A coil winder measures its wire by leading it round a wheel. The wheel needs a spindle, overhung from a bearing housing in the head plate. Positions in mm, forward from the head plate's face.
- Front bearing 6000 (10 × 26 × 8): from 4 to 12.
- Rear bearing 698 (8 × 19 × 6): from −20 to −14. Both outer rings slide in the housing; a clip for a 6 mm groove goes behind the rear one.
- Wheel: bore 8, from 13 to 31, fixed by an M4 set screw at 18. The wire runs at 27.
- The wheel turns with the spindle, at up to 2,000 rpm.
- Wire pull is 30 N at most; turned right back, it loads the wheel with 60 N.
- The wheel must run true, since its turns are the measure of length.
- 150 a year; bearings greased for life.

Here the inner rings turn with the load's direction fixed, so they must be pressed on or they would creep. Their journals are 10.005 and 8.005 mm. Between them the shaft is 9.6, so the front bearing slides over it freely and the rear one finds a shoulder.

A collar 13 across and 1 thick separates the front bearing from the wheel and locates both. Ahead of it the shaft is 7.98, a sliding fit for the wheel, with a flat for the set screw so that its burr can't jam the bore. It ends at 30, 1 mm inside the wheel's face. At the rear a 6 mm groove takes the clip.

The highest stress is just ahead of the collar: 60 × 14/49.9 = 17 MPa. C45 is chosen for a firm, ground journal more than for strength. The spindle is turned between centres, then journals and wheel seat are ground in one holding, so the wheel runs true.

The model, in CadQuery:

```python
"""Wheel spindle."""

import cadquery as cq

B698_BORE, B698_WIDE = 8, 6  # ISO 15
B6000_BORE, B6000_WIDE = 10, 8
CLIPS = {3.2: (7, 0.6), 5: (11, 0.7), 6: (12, 0.7), 8: (16, 1)}  # DIN 6799, by groove: outside, thickness
CLIP_END = 3  # a shaft's length past the face that its clip bears on
RING_W = 27
WHEEL_W = (RING_W - 4, RING_W + 4)
CARTRIDGE_W = (-20, 12)
NOSE_W, FRONT_BEARING_W = CARTRIDGE_W[1], CARTRIDGE_W[1] - B6000_WIDE  # the 6000 sits close behind the overhung wheel
SHAFT_D, SHAFT_FLAT, FLAT_L, COLLAR_D, COLLAR_W = 8, 3.5, 6, 13, NOSE_W + 1  # flats and collars
JOURNAL_FIT = 0.005
JOURNAL_D, MAIN_JOURNAL_D, WAIST_D, SLIP_D = B698_BORE + JOURNAL_FIT, B6000_BORE + JOURNAL_FIT, B6000_BORE - 0.4, SHAFT_D - 0.02
ROLLER_SCREW_W = 18


def stepped(z0, *steps, edge=0.4):
    """A shaft from z0 through steps (diameter, up to z); edge is the chamfer of both ends."""
    first, last, end = steps[0][0] / 2, steps[-1][0] / 2, steps[-1][1]
    profile = cq.Workplane("XZ").moveTo(0, z0).lineTo(first - edge, z0).lineTo(first, z0 + edge)
    for (d, z), (next_d, _) in zip(steps, steps[1:]):
        profile = profile.lineTo(d / 2, z).lineTo(next_d / 2, z)
    profile = profile.lineTo(last, end - edge).lineTo(last - edge, end).lineTo(0, end).close()
    return profile.revolve(360, (0, 0), (0, 1))


def flat(w):
    """The cutter of a flat for a set screw, on the +x side."""
    return cq.Workplane("XY", origin=(SHAFT_FLAT, 0, w)).box(6 - SHAFT_FLAT, 12, FLAT_L, centered=(False, True, True))


def clip_groove(d, groove, below):
    """The cutter of a groove for a DIN 6799 clip under a bearing's face."""
    wide = CLIPS[groove][1] + 0.05
    return cq.Workplane("XY", origin=(0, 0, below - wide)).circle((d + 1) / 2).circle(groove / 2).extrude(wide)


def make_spindle(rear, front, *flats):
    spindle = stepped(
        rear,
        (SLIP_D, CARTRIDGE_W[0]),
        (JOURNAL_D, CARTRIDGE_W[0] + B698_WIDE),
        (WAIST_D, FRONT_BEARING_W),
        (MAIN_JOURNAL_D, NOSE_W),
        (COLLAR_D, COLLAR_W),
        (SLIP_D, front),
    ).cut(clip_groove(SHAFT_D, 6, CARTRIDGE_W[0]))
    for w in flats:
        spindle = spindle.cut(flat(w))
    return spindle


result = make_spindle(CARTRIDGE_W[0] - CLIP_END, WHEEL_W[1] - 1, ROLLER_SCREW_W)
```
